- Two of these hold the antenna head on top of a robot's mast, one on each side. 200 a year.
- Positions: (y rearward, z up) from the ground, in mm.
- Mast: a folded column with flat sides from y 210 to 328, ending at z 1,062. Inside it are M6 nuts at (240, 952), (294, 952), (294, 876) and (296, 1,042).
- A 16 mm pin passes the column at (240, 876), in 16.3 mm holes, and carries up to 2.5 kN from a lift. It must bear on the column only, yet its clip sits outside this part.
- Head: a 3 mm steel crossbar lies on top, underside at z 1,172, and is welded on. Its rear skirt hangs at y 325 to 328. Two 3 mm struts from its ends are welded to the outer faces of the pair, at y 230 to 320, z 962 to 980.
- Head load: about 4 kg; allow 5 g sideways, 200 N for the pair.
- Outdoors, with vibration.

The part carries little weight but stands 110 mm above the column, where sideways shocks bend it. A flat plate against the column's side is enough, laser cut from 3 mm S235, which welds to the crossbar.

Even without the struts, each cheek takes 100 N. Its 75 mm wide upper part begins 90 mm below the crossbar, so the stress there is 9,000 / (75 × 3² / 6) = 80 MPa.

Below z 1,062 the plate covers the column's side from y 211 to 328 and reaches down to 850, past the lowest nut and the pin. Above the column it narrows to y 286, which keeps it 39 mm clear of the crossbar's skirt. The two top corners are square for the weld; the others have 8 mm radii.

The four screw holes are 6.6 mm. The pin's hole is 18 mm, which leaves 1 mm round the pin and keeps the lift's pull in the column. A 16.6 mm hole would leave 0.3 mm, which is too little: the pin can shift 0.15 mm in the column's holes and this plate 0.3 mm on its screws, 0.45 mm in all. Nuts welded 0.3 mm off make that 0.75 mm. The pin's clip, 23 mm across, still covers the hole.

CAD program (FreeCAD, mm):

```python
"""Head cheek. x is the brief's y (rearward) and y is its z (up); the thickness lies half on each side of z = 0."""

import math

import FreeCAD as App
import Part
from FreeCAD import Vector

CLEAR = {3: 3.4, 4: 4.5, 5: 5.5, 6: 6.6, 8: 9, 10: 11, 12: 13, 16: 17}
PIN_ROOM = 1  # all round the lift's pin, which bears on the column only
EDGE_BREAK = 0.3  # on the cut edges of plates and tubes that are too large to tumble
THIN_T = 3
MAST_FRONT = 210
MAST_REAR = 328
MAST_TOP = 1062
HEAD_BOLTS, KNOB_AT = ((240, 952), (294, 952), (294, 876)), (296, 1042)
HEAD_Z = 1175
HEAD_CHEEK_REAR = 286
HEAD_FOOT = 850
HANGER_PIN = Vector(0, 240, 876)
PIN_D = 16


def rounded(points, radius):
    """A polygon with rounded corners; a third number in a point is that corner's own radius."""
    corners = []
    for i, p in enumerate(points):
        corner = Vector(p[0], p[1], 0)
        r = p[2] if len(p) > 2 else radius
        if not r:
            corners.append((corner,))
            continue
        before, after = points[i - 1], points[(i + 1) % len(points)]
        u = (Vector(before[0], before[1], 0) - corner).normalize()
        v = (Vector(after[0], after[1], 0) - corner).normalize()
        half = u.getAngle(v) / 2
        setback = r / math.tan(half)
        middle = corner + (u + v).normalize() * (r / math.sin(half) - r)
        corners.append((corner + u * setback, middle, corner + v * setback))

    edges = []
    for i, c in enumerate(corners):
        edges.append(Part.LineSegment(corners[i - 1][-1], c[0]).toShape())
        if len(c) == 3:
            edges.append(Part.Arc(*c).toShape())
    return Part.Face(Part.Wire(edges))


def cut_edges(part, t):
    """The outline of a sheet piece of thickness t, on both faces; not its round holes."""
    return [e for e in part.Edges if len(e.Vertexes) == 2 and abs(abs(e.CenterOfMass.z) - t / 2) < 1e-4]


def head_cheek_blank():
    top, rear = HEAD_Z - THIN_T, HEAD_CHEEK_REAR
    outline = rounded([(MAST_FRONT + 1, top, 0), (MAST_FRONT + 1, HEAD_FOOT), (MAST_REAR, HEAD_FOOT), (MAST_REAR, MAST_TOP), (rear, MAST_TOP + 20), (rear, top, 0)], 8)
    outline.translate(Vector(0, 0, -THIN_T / 2))
    cheek = outline.extrude(Vector(0, 0, THIN_T))
    holes = [Part.makeCylinder(CLEAR[6] / 2, THIN_T + 2, Vector(x, y, -THIN_T / 2 - 1)) for x, y in (*HEAD_BOLTS, KNOB_AT)]
    holes.append(Part.makeCylinder(PIN_D / 2 + PIN_ROOM, THIN_T + 2, Vector(HANGER_PIN.y, HANGER_PIN.z, -THIN_T / 2 - 1)))
    return cheek.cut(holes).Solids[0]


blank = head_cheek_blank()
t = THIN_T

result = blank.makeChamfer(EDGE_BREAK, cut_edges(blank, t))
Part.show(result)
```
